The emergency stop button of a walking aid sits in a small housing on the waist belt. This part goes behind the belt and holds the housing there.

- The housing's rear face is flat, 40 mm along the belt and 58 across it, with 8 mm corners. Its middle is open, 35 mm along the belt and 40 across, so the belt bears only on the 2.5 mm wall at each end.
- It has two M3 threads on the centre line, 24 mm above and below the belt's middle.
- The belt is webbing, 38 mm wide and 1.5 thick, and runs between the two parts.
- The housing must not slide along the belt when the button is struck, yet must come off for service.
- The wearer's hip lies against the back, so nothing hard may stand out.

Quantity: 20 a year.

This is a clamp, so the depth of its belt groove decides whether it works. The groove is 39 mm wide, which lets the belt in, but only 1 mm deep. Closed against the housing, it squeezes the 1.5 mm webbing by 0.5 mm under the housing's two end walls and grips it there without piercing it. Between those walls the housing is open, so the grip is only two strips 2.5 mm wide. Whether they hold against a blow is still to be tried, by pulling the first housing along its belt.

The plate takes the housing's outline and is 5 mm thick, which leaves 4 mm behind the belt. Beyond the groove a land 9.5 mm wide on each side meets the housing and carries a screw. The screw heads sit in recesses 6.4 mm wide and 2 deep. An M3 button head is 1.65 mm high, so it stays below the surface and off the hip. Under each head 3 mm of plate is left.

The plate's rim on the hip's side is rounded by 1 mm. It stands 4 mm behind the belt, and if it were square, a blow on the button would press a hard edge into the hip. The recesses end 1.8 mm from the rim, so 0.8 mm of flat is left between them and the round.

I print it in PA12, since 20 a year don't pay for a mould.

The model, in build123d:

```python
"""Stop housing back."""

from build123d import *

WEB_T = 1.5
M3_CLEAR = 3.4
M3_HEAD = 6.4
BELT_W = 38
STOP_BOX = (40, 58, 30)
STOP_BACK = 4
STOP_SCREW = 24
STOP_GRIP = 0.5
LOW = (Align.CENTER, Align.CENTER, Align.MIN)


def rod(d, z0, z1, at=(0, 0), mode=Mode.ADD):
    """A cylinder along Z, added to or cut from the piece in hand."""
    with Locations((*at, z0)):
        Cylinder(d / 2, z1 - z0, align=LOW, mode=mode)


def bore(d, z0, z1, at=(0, 0)):
    rod(d, z0, z1, at, Mode.SUBTRACT)


def block(x0, x1, y0, y1, z0, z1, mode=Mode.ADD):
    with Locations((x0, y0, z0)):
        Box(x1 - x0, y1 - y0, z1 - z0, align=Align.MIN, mode=mode)


w, h, _ = STOP_BOX
with BuildPart() as back:
    with BuildSketch():
        RectangleRounded(w, h, 8)
    extrude(amount=-STOP_BACK - 1)
    fillet(back.edges().group_by(Axis.Z)[0], 1)  # no hard edge toward the hip
    block(-w, w, -BELT_W / 2 - 0.5, BELT_W / 2 + 0.5, STOP_GRIP - WEB_T, 0, Mode.SUBTRACT)
    for s in (-1, 1):
        bore(M3_CLEAR, -STOP_BACK - 1, 0, (0, s * STOP_SCREW))
        bore(M3_HEAD, -STOP_BACK - 1, -3, (0, s * STOP_SCREW))

result = back.part
```
